A dispenser draws reagent through a fixed tube that is too short for its bottles. Your part slides on it, so that the intake reaches the floor of any bottle 170 to 221 mm deep inside.

Depths are below the bottle's rim. The fixed tube is 6 mm outside and runs from 5 to 126 mm. Its foot carries a plastic bush with a sealing land 6.55 mm in diameter, between 126.5 and 128.5 mm; this must seal against suction and hold the part by friction, yet a hand can move it. Above 5 mm the valve body is wider and blocks the way. A return tube hangs beside it down to 44 mm, its near side 8 mm from the axis.

The intake must not be shut off when it stands on the bottle's floor. Liquids are water, ethanol and 20% hydrochloric acid; steam at 121 °C. 20,000 a year.

The part is a sleeve over the fixed tube, so plain extruded FEP cut to length does the job: it resists the liquids and steam, and needs no mould.

The bore is 6.4 mm. That is 0.15 mm tight on the bush's land, which seals and grips, and 0.2 mm clear all round the 6 mm tube, which lets it slide. A 0.4 mm wall makes it 7.2 mm outside, well clear of the return tube.

Length has two limits. In the deepest bottle it must reach from above the land to 221 mm, so more than 95 mm. In the shallowest its top must stay below the valve body, so less than 165 mm. At 125 mm the foot can stand anywhere from 130 mm to 245 mm deep, the latter with about 10 mm of overlap left.

The foot is cut at 15°. On a flat floor this leaves an opening of up to 1.9 mm on one side.

CAD program (build123d, mm):

```python
"""Extension tube. Heights count up from its foot at z = 0, not down from the bottle's rim."""

from build123d import *

EXTENSION_D = 7.2
EXTENSION_BORE = 6.4
EXTENSION_L = 125
EXTENSION_MITRE = 15


def upright(reach=0):
    """Sketch plane (radius, height) about an upright axis."""
    return Plane.XZ.offset(reach)


def sketch(plane, *corners):
    """A face through corners (u, v), or (u, v, radius) where they are rounded."""
    with BuildSketch(plane) as face:
        Polygon(*[c[:2] for c in corners], align=None)
        for u, v, radius in (c for c in corners if len(c) == 3):
            fillet(face.vertices().sort_by_distance((u, v, 0))[0], radius)
    return face.sketch


def spin(*corners, on=upright(), mode=Mode.ADD):
    """Revolves a half section."""
    return revolve(sketch(on, *corners), Axis(on.origin, on.y_dir), mode=mode)


def rod(d, start, end, on=upright(), end_d=None, mode=Mode.ADD):
    """A round boss or hole, drafted if it has an end diameter."""
    return spin((0, start), (d / 2, start), ((end_d or d) / 2, end), (0, end), on=on, mode=mode)


d = EXTENSION_D
bore = EXTENSION_BORE
length = EXTENSION_L
mitre = EXTENSION_MITRE

with BuildPart() as p:
    rod(d, 0, length)
    Hole(bore / 2)
    if mitre:
        split(bisect_by=Plane(Location((0, -d / 2, 0), (mitre, 0, 0))))

result = p.part
```
